This bracket holds one end of a track roller's fixed shaft under a frame rail, in mud and water. Measure outward from the roller's middle. The 31.96 mm shaft ends at 122 mm and carries a 2.5 mm O-ring at 90 mm, in a groove with a 28 mm floor. Its 35 mm journal runs to 62 mm and steps down by 65 mm. The bracket backs a bearing's inner ring at 61 mm; a bolted plate presses on its outer end at 127 mm with 19 kN. A floating face seal needs a housing face at 77 mm, with a 10° ramp from 68 mm behind a 67.2 mm lip. The roller's turning skirt, 77 mm inside, ends at 83 mm. The rail lies 24 mm above the axis, from 98 mm outward, with M16 bolts from below at 111 mm, 50 mm to each side. Loads: up to 17 kN up, 6 kN axial. Make 4,000 a year.

A seal housing, a long bore and two ears in one piece call for a casting. I choose ductile iron, sand-cast with 1.5° of draft, then turned and milled.

The milled pad lies right over the bore, with 8 mm of iron between, so the upward load goes straight into the rail. The ears are 30 mm deep and spot-faced below for the bolt heads, with 17.5 mm holes.

A 42 mm nose reaches in through the seal to the bearing ring. Its mouth is opened to 36 mm to clear the journal, then narrows at 20° to the 32 mm bore, which leads the O-ring in. The ring bears on about 310 mm², so 19 kN presses with 61 MPa.

The flange's neck is 75 mm across and runs inside the skirt with 1 mm of gap. Its shoulder stands 2 mm beyond the skirt's end. Seal seat, neck and bore are turned together, to keep the seal true to the shaft.

The part in FreeCAD (millimetres):

```python
"""Clamp bracket."""

import FreeCAD as App
import Part
from FreeCAD import Vector
from math import radians, sin, tan


def slope(degrees):
    return tan(radians(degrees))


BEARING_W = 18
BEARING_X = 43
NOSE_X = BEARING_X + BEARING_W
SEAL_X, HOUSING_GAP = 75.5, 3
SEAT_R, SEAT_TOP, SEAT_DEPTH, SEAT_ANGLE = 34, 2, 12, 10
SEAT_FOOT_R = SEAT_R - (SEAT_DEPTH - SEAT_TOP) * slope(SEAT_ANGLE)
LIP_R, LIP_W, LIP_BREAK = 33.6, 1.1, 0.4  # the load ring snaps behind the lip, which holds the seal half square
NECK_R = 37.5
SKIRT_OVERLAP = 6
SKIRT_END_GAP = 2
BOSS_X = SEAL_X - HOUSING_GAP / 2
SKIRT_X = BOSS_X + HOUSING_GAP + SKIRT_OVERLAP
FLANGE_X, FLANGE_FACE_X, FLANGE_R, FLANGE_CONE = SEAL_X + HOUSING_GAP / 2, 95, 39, 3
END_X, BARREL_R, FLAT_Z, FLAT_ROOT = 127, 26, 24, 2
EAR_X, EAR_Y, EAR_Z, EAR_SWEEP = 96, 68, -6, 6  # the far ear and the ears' sweep away from the flange
CAST_DRAFT, CAST_ROUND, CAST_STOCK = 1.5, 3, 2.5
BORE_R, NOSE_R, RELIEF_R, LEAD_ANGLE = 16, 21, 18, 20  # the nose is relieved for the journal and leads the O-ring in
SEAT_LEDGE, FLOOR_X = 1.5, 90.5  # the bored seat ends on a ledge, over the cored floor
MOUNT_X, MOUNT_Y, MOUNT_D = 111, 50, 17.5  # ISO 273 holes for the track frame's M16 bolts
SPOT_D, SPOT_Z = 32, EAR_Z + 2  # spot faces for their washers
DRAW = 2  # the nose's mouth keeps its full width this far in, past the end of the shaft's journal


def seat(face, way):
    """A seal seat, from its lip in a housing's face to the foot of its ramp."""
    corners = [(0, LIP_R + LIP_BREAK), (LIP_BREAK, LIP_R), (LIP_W, LIP_R), (SEAT_TOP, SEAT_R), (SEAT_DEPTH, SEAT_FOOT_R, 0.5)]
    return [(face + way * depth, *rest) for depth, *rest in corners]


FLANGE_BACK = [(FLANGE_FACE_X - (FLANGE_R - BARREL_R) * slope(FLANGE_CONE), FLANGE_R, CAST_ROUND),
               (FLANGE_FACE_X, BARREL_R, CAST_ROUND), (MOUNT_X, BARREL_R)]
NECK = [(SKIRT_X + SKIRT_END_GAP, FLANGE_R + 1), (SKIRT_X + SKIRT_END_GAP, NECK_R, 1), (FLANGE_X, NECK_R)]
BRACKET_SEAT = [*seat(FLANGE_X, 1), (FLANGE_X + SEAT_DEPTH, SEAT_FOOT_R - SEAT_LEDGE)]


def nose_side(tip):
    """The cored floor behind a bracket's seal, and the outside of its nose."""
    return [(FLOOR_X, SEAT_FOOT_R - SEAT_LEDGE, 1.4), (FLOOR_X, NOSE_R + (FLOOR_X - tip) * slope(CAST_DRAFT), 2), (tip, NOSE_R)]


def bracket_bore(tip):
    return [(tip, RELIEF_R), (tip + DRAW, RELIEF_R), (tip + DRAW + (RELIEF_R - BORE_R) / slope(LEAD_ANGLE), BORE_R), (END_X, BORE_R)]


def outline(profile):
    """A closed profile as a face, its corners rounded where they give a radius."""
    points = [Vector(corner[0], corner[1], 0) for corner in profile]
    corners = []
    for i, point in enumerate(points):
        if len(profile[i]) == 3:
            radius = profile[i][2]
            back = (points[i - 1] - point).normalize()
            ahead = (points[(i + 1) % len(points)] - point).normalize()
            half = back.getAngle(ahead) / 2
            middle = point + (back + ahead).normalize() * (radius / sin(half) - radius)
            corners.append([point + back * (radius / tan(half)), middle, point + ahead * (radius / tan(half))])
        else:
            corners.append([point])
    edges = []
    for i, corner in enumerate(corners):
        edges.append(Part.LineSegment(corners[i - 1][-1], corner[0]).toShape())
        if len(corner) == 3:
            edges.append(Part.Arc(*corner).toShape())
    return Part.Face(Part.Wire(edges))


def turned(profile):
    """A closed profile revolved about the X axis."""
    return outline(profile).revolve(Vector(0, 0, 0), Vector(1, 0, 0), 360)


def bracket_casting():
    """The outside of the bracket: flange, barrel and ears, with stock on the flat. The mould parts at the axis."""
    top, root = FLAT_Z + CAST_STOCK, EAR_X - EAR_Y * slope(EAR_SWEEP)
    ear = [(EAR_Y - EAR_Z * slope(CAST_DRAFT), EAR_Z), (EAR_Y - top * slope(CAST_DRAFT), top)]
    section = [Vector(root - 1, y, z) for y, z in ear + [(-y, z) for y, z in reversed(ear)]]
    length = END_X - root + 1
    casting = Part.Face(Part.makePolygon(section + section[:1])).extrude(Vector(length, 0, 0))
    corners = [edge for edge in casting.Edges
               if edge.BoundBox.XLength > 1 and edge.CenterOfMass.z < EAR_Z + 0.01]
    casting = casting.makeFillet(CAST_ROUND + 1, corners)
    barrel = turned([(root - 1, 0), (root - 1, BARREL_R), (END_X, BARREL_R), (END_X, 0)])
    casting = casting.fuse(barrel).removeSplitter()
    corners = [edge for edge in casting.Edges
               if edge.BoundBox.XLength > 1
               and abs(edge.CenterOfMass.y) < BARREL_R and abs(edge.CenterOfMass.z - EAR_Z) < 0.01]
    casting = casting.makeFillet(CAST_ROUND, corners)
    for side in (1, -1):
        normal = Vector(1, side * slope(EAR_SWEEP), -slope(CAST_DRAFT))
        sweep = Part.makeBox(50, 300, 300, Vector(-50, -150, -150))
        sweep.Placement = App.Placement(Vector(root, 0, 0), App.Rotation(Vector(1, 0, 0), normal))
        casting = casting.cut(sweep)
    # Rounds along both ends of the block, but not along the flat
    rims = [edge for edge in casting.Edges
            if edge.CenterOfMass.z < top - 1 and edge.BoundBox.YLength > 0.1]
    casting = casting.makeFillet(CAST_ROUND, rims)
    # Flange
    flange = turned([(FLANGE_X, 0), (FLANGE_X, FLANGE_R), *FLANGE_BACK, (MOUNT_X, 0)])
    return casting.fuse(flange).removeSplitter()


tip = NOSE_X

bracket = bracket_casting()
# Mounting flat
flat = outline([(FLANGE_FACE_X, FLAT_Z, FLAT_ROOT), (END_X, FLAT_Z), (END_X, FLANGE_R), (FLANGE_FACE_X, FLANGE_R)])
flat = flat.rotated(Vector(0, 0, 0), Vector(1, 0, 0), 90).translated(Vector(0, -(EAR_Y + 1), 0))
bracket = bracket.cut(flat.extrude(Vector(0, 2 * (EAR_Y + 1), 0)))
# Nose, labyrinth neck, seal seat and bore
bracket = bracket.fuse(turned([(tip, 0), (tip, SEAT_R), (FLANGE_X, SEAT_R), (FLANGE_X, 0)])).removeSplitter()
bracket = bracket.cut(turned([(tip, FLANGE_R + 1), *NECK, *BRACKET_SEAT, *nose_side(tip)]))
bracket = bracket.cut(turned([(tip, 0), *bracket_bore(tip), (END_X, 0)]))
# Bolt holes, spot-faced from below
for y in (-MOUNT_Y, MOUNT_Y):
    foot = Vector(MOUNT_X, y, EAR_Z)
    bracket = bracket.cut(Part.makeCylinder(SPOT_D / 2, SPOT_Z - EAR_Z, foot))
    bracket = bracket.cut(Part.makeCylinder(MOUNT_D / 2, FLAT_Z - EAR_Z + 1, foot))

result = bracket.removeSplitter()
Part.show(result)
```
